At the top of a walking operator's tiller, a housing holds two 22 mm push buttons side by side, 36 mm apart, whose bodies reach 38 below the top and need another 20 for their cables. It stands on a 2 mm floor plate of 50 x 90 with 5 mm corners. Measured from that plate's underside, a 20 mm grip tube butts against each of the two 50 mm wide sides at height 52, and a removable cap closes the top at 100, held through those same sides by M4 screws at height 87. An operator pushes or pulls the grip with up to 200 N. The robot works indoors, and 300 housings a year are wanted.

The floor plate already has the outline of a rectangular tube, so the housing is a 98 mm length of 90 x 50 x 2 in S235, sawn off square. There is no folding and no seam to weld, and the 5 mm corners line up with the plate for welding.

Inside it measures 86 x 46. The buttons with their 29 mm locking rings take 65 of the width, which leaves room for the cap's flanges at both ends. Below the buttons and their cable bends, 42 remains above the floor plate's underside for the lead down the tiller.

Half the operator's force enters each side and shears the wall round the tube by 100/(π x 20 x 2) = 0.8 MPa. The grip's leverage bends the wall as well, which is still to be tested. Walls of 2 mm match the floor plate and weld well to it. The only machining is one 4.5 mm hole in each narrow side for the cap's screws.

CAD program (CadQuery, mm):

```python
"""Tiller head."""

import cadquery as cq

HEAD_W = 90
HEAD_DEEP = 50
HEAD_H = 100
HEAD_WALL = 2
HEAD_R = 5
CLEAR = {3: 3.4, 4: 4.5, 5: 5.5, 6: 6.6, 8: 9, 10: 11, 12: 13}

HEAD_SCREW_Z = HEAD_H - 13

piece = (
    cq.Workplane("XY", origin=(0, 0, HEAD_WALL))
    .rect(HEAD_DEEP, HEAD_W)
    .extrude(HEAD_H - HEAD_WALL)
    .edges("|Z")
    .fillet(HEAD_R)
    .faces("|Z")
    .shell(-HEAD_WALL)
)

screw_holes = (
    cq.Workplane("XZ", origin=(0, 0, HEAD_SCREW_Z))
    .circle(CLEAR[4] / 2)
    .extrude(HEAD_W, both=True)
)

result = piece.cut(screw_holes)
```
